This block holds a life-size display hand by its wrist, level, above a stand. Datum: front face y = 0, underside z = 0, middle x = 0.

- Hand: a plug of 40 x 20 mm, 25 mm long, on an axis at z 16.5. Three corners have a radius of 6, and the upper one at +x is cut by 2.5 as a key. Two M4 threads in its end sit at x ±13, 4 mm above the axis. Their screws, with 9.4 mm flanges, pull 500 N each.
- The wrist round the plug is about 59 x 27 mm and stays 0.4 mm off the front face.
- An M8 panel socket points rearward on the plug's axis. Its hexagon is 11 mm across flats.
- Stand: 120 mm wide, with four M4 screws from below at x ±35, y 7.5 and 27.5. Its top has two 45° conical seats at x ±35, y 17.5, each 9.6 mm across at the top and 3.4 mm deep.

Visitors' presses put up to 6.6 N m on the plug's end, which must not rock. Make 20 a year.

The load comes through the plug, so the socket and the wall behind it set the shape. I print the block in PETG on its rear face. The socket's walls then stand upright and need no support.

The socket has 0.3 mm of play all round. Eight ribs, three above, three below and one at each side, bite 0.04 mm into the plug and take that play up. They start 2 mm inside the mouth, so the plug enters freely.

The plug seats on a rear wall 10 mm thick. Under each 500 N screw the flange bears on 51 mm² round a 4.8 mm hole, so the pressure is 10 MPa. A hexagonal recess thins the wall to 3 mm for the M8 socket and stops it turning.

A bead 1.5 mm high follows the wrist and hides the 0.4 mm gap. Below, four holes take heat-set inserts, and two 45° cones locate the block on its stand. Its body measures 100 x 35 x 50 mm.

The part in OpenSCAD (millimetres):

```openscad
// Wrist block.

$fn = 96;
eps = 0.01;

BLOCK_W = 100;
BLOCK_H = 50;
BLOCK_D = 35;  // the block ends flush with the base
EDGE = 0.4;  // broken edges of the prints
WRIST_UP = 16.5;  // middle of the wrist above the base
// raised bead round the wrist
BEAD_H = 1.5;
BEAD_W = 1.8;
BEAD_GAP = 0.4;
BLOCK_SCREWS = [70, 20];  // pitch across and along
PILOT_D = 9;
PILOT_H = 2.5;
STAND_HOLE = 4.8;
STAND_GRIP = 10;
INSERT_HOLE = 5.6;
INSERT_L = 8;
// wrist plug
PLUG_W = 40;
PLUG_H = 20;
PLUG_R = 6;
PLUG_L = 25;
PLUG_PLAY = 0.3;
PLUG_KEY = 2.5;
LEAD_IN = 1;
CRUSH_R = 0.6;
CRUSH_BITE = 0.04;
CRUSH_PITCH = 10;
CRUSH_START = 2;
WRIST_SCREWS = [[-13, 4], [13, 4]];  // above the plug's middle, where a press on the pad pulls
SOCKET_AF = 11;
SOCKET_WALL = 3;
SOCKET_HOLE = 8.4;
// The four rows of the hand's net that shape the wrist
PALM = [
    [[-30, 12, 0], [0, 12, -14], [30, 12, 0]],
    [[-30, 1, 0], [0, 1, -14], [30, 1, 0]],
    [[-30, -8, 0], [4, -10, -12], [31, -7, -1]],
    [[-33, -14, 3], [4, -18, -14], [33, -15, -2]],
];
PALM_TOP = [
    [6.5, 12, 13, 13, 13, 13, 13, 13, 13, 13, 12, 6.5],
    [6.5, 12, 13, 13, 13, 13, 13, 13, 13, 13, 12, 6.5],
    [7, 12, 13, 13, 13, 13, 13.5, 13.5, 14, 14, 12.5, 8.5],
    [12.5, 11, 13, 14, 14.5, 16.5, 15.5, 16.5, 17, 17, 15.5, 12],
];
PALM_MARGIN = 0.04;  // share of a row that its round edge takes
BACK_FULLNESS = [3, 2.2];  // across and down
SKIN_STEPS = 8;  // points of the wrist's section per mesh

// A plane across the y axis that looks toward -y; its own y is up.
module facing_front(y, z = 0) {
    translate([0, y, z]) rotate([90, 0, 0]) children();
}

// One row of the net, as a closed ring: the palm, an edge, the back, the other edge.
function palm_ring(row, heights) =
    let (
        n = len(heights),
        first = row[0], middle = row[1], last = row[2],
        us = [for (i = [0 : n - 1]) PALM_MARGIN + (1 - 2 * PALM_MARGIN) * i / (n - 1)],
        ps = [for (u = us)
            first * (1 - u) * (1 - 2 * u) + middle * 4 * u * (1 - u) + last * u * (2 * u - 1)],
        top = [for (i = [0 : n - 1]) [ps[i][0], ps[i][1], heights[i]]],
        back = [for (i = [n - 1 : -1 : 0])
            let (
                u = us[i],
                level = first[2] + (last[2] - first[2]) * u,
                full = pow(1 - pow(abs(2 * u - 1), BACK_FULLNESS[0]), 1 / BACK_FULLNESS[1])
            )
            [ps[i][0], ps[i][1], level + (middle[2] - level) * full]]
    )
    concat(top, [last], back, [first]);

// Weights of four neighbouring points on a uniform cubic B-spline
function weights(t) = [
    pow(1 - t, 3),
    3 * pow(t, 3) - 6 * pow(t, 2) + 4,
    -3 * pow(t, 3) + 3 * pow(t, 2) + 3 * t + 1,
    pow(t, 3)
] / 6;

// Where the curve of four points, which runs toward -y, passes y = 0
function crossing(c, lo = 0, hi = 1, n = 30) =
    let (mid = (lo + hi) / 2, p = weights(mid) * c)
    n == 0 ? [p[0], p[2]]
    : p[1] > 0 ? crossing(c, mid, hi, n - 1)
    : crossing(c, lo, mid, n - 1);

rings = [for (j = [0 : 3]) palm_ring(PALM[j], PALM_TOP[j])];
ring_size = len(rings[0]);
wrist_section = [
    for (i = [0 : ring_size - 1], s = [0 : SKIN_STEPS - 1])
        let (w = weights(s / SKIN_STEPS))
        crossing([for (ring = rings) w * [for (k = [0 : 3]) ring[(i + k) % ring_size]]])
];

module plug_outline(play = 0) {
    w = PLUG_W / 2 + play;
    h = PLUG_H / 2 + play;
    r = PLUG_R + play;
    hull() {
        for (c = [[-1, -1], [1, -1], [-1, 1]])
            translate([c[0] * (w - r), c[1] * (h - r)]) circle(r);
        polygon([[0, 0], [w, h - PLUG_KEY], [w - PLUG_KEY, h]]);
    }
}

// The wrist's section at the block, grown all round.
module wrist_outline(grown) {
    offset(r = grown) polygon(wrist_section);
}

module chamfered_block() {
    hull() {
        translate([-BLOCK_W / 2, EDGE, EDGE])
            cube([BLOCK_W, BLOCK_D - 2 * EDGE, BLOCK_H - 2 * EDGE]);
        translate([-BLOCK_W / 2 + EDGE, 0, EDGE])
            cube([BLOCK_W - 2 * EDGE, BLOCK_D, BLOCK_H - 2 * EDGE]);
        translate([-BLOCK_W / 2 + EDGE, EDGE, 0])
            cube([BLOCK_W - 2 * EDGE, BLOCK_D - 2 * EDGE, BLOCK_H]);
    }
}

module crush_ribs() {
    out = CRUSH_R - CRUSH_BITE;
    facing_front(PLUG_L + eps, WRIST_UP)
        linear_extrude(PLUG_L - CRUSH_START + eps) {
            for (x = [-1, 0, 1], y = [-1, 1])
                translate([x * CRUSH_PITCH, y * (PLUG_H / 2 + out)]) circle(CRUSH_R);
            for (x = [-1, 1])
                translate([x * (PLUG_W / 2 + out), 0]) circle(CRUSH_R);
        }
}

module plug_socket() {
    difference() {
        union() {
            facing_front(PLUG_L, WRIST_UP)
                linear_extrude(PLUG_L + eps) plug_outline(PLUG_PLAY);
            hull() {
                facing_front(LEAD_IN + eps, WRIST_UP)
                    linear_extrude(eps) plug_outline(PLUG_PLAY);
                facing_front(0, WRIST_UP)
                    linear_extrude(eps) offset(delta = LEAD_IN) plug_outline(PLUG_PLAY);
            }
        }
        crush_ribs();
    }
}

difference() {
    union() {
        chamfered_block();
        // Bead round the wrist
        facing_front(eps, WRIST_UP)
            linear_extrude(BEAD_H + eps)
                difference() {
                    wrist_outline(BEAD_GAP + BEAD_W);
                    wrist_outline(BEAD_GAP);
                }
        // Pilots
        for (x = [-1, 1])
            translate([x * BLOCK_SCREWS[0] / 2, BLOCK_D / 2, -PILOT_H])
                cylinder(h = PILOT_H + eps, r1 = PILOT_D / 2 - PILOT_H, r2 = PILOT_D / 2 + eps);
    }
    // Socket for the plug, with three crush ribs above, three below and one at each side
    plug_socket();
    // Rear wall: wrist screws, and a hexagon that holds the M8 socket against turning
    facing_front(BLOCK_D + eps, WRIST_UP) {
        for (p = WRIST_SCREWS)
            translate(p) cylinder(h = STAND_GRIP + 2 * eps, d = STAND_HOLE);
        cylinder(h = SOCKET_WALL + 2 * eps, d = SOCKET_HOLE);
    }
    facing_front(BLOCK_D - SOCKET_WALL, WRIST_UP)
        cylinder(h = STAND_GRIP - SOCKET_WALL + eps, r = (SOCKET_AF / 2 + PLUG_PLAY) / cos(30), $fn = 6);
    // Underside: inserts
    for (x = [-1, 1], y = [-1, 1])
        translate([x * BLOCK_SCREWS[0] / 2, BLOCK_D / 2 + y * BLOCK_SCREWS[1] / 2, -eps])
            cylinder(h = INSERT_L + 1 + eps, d = INSERT_HOLE);
}
```
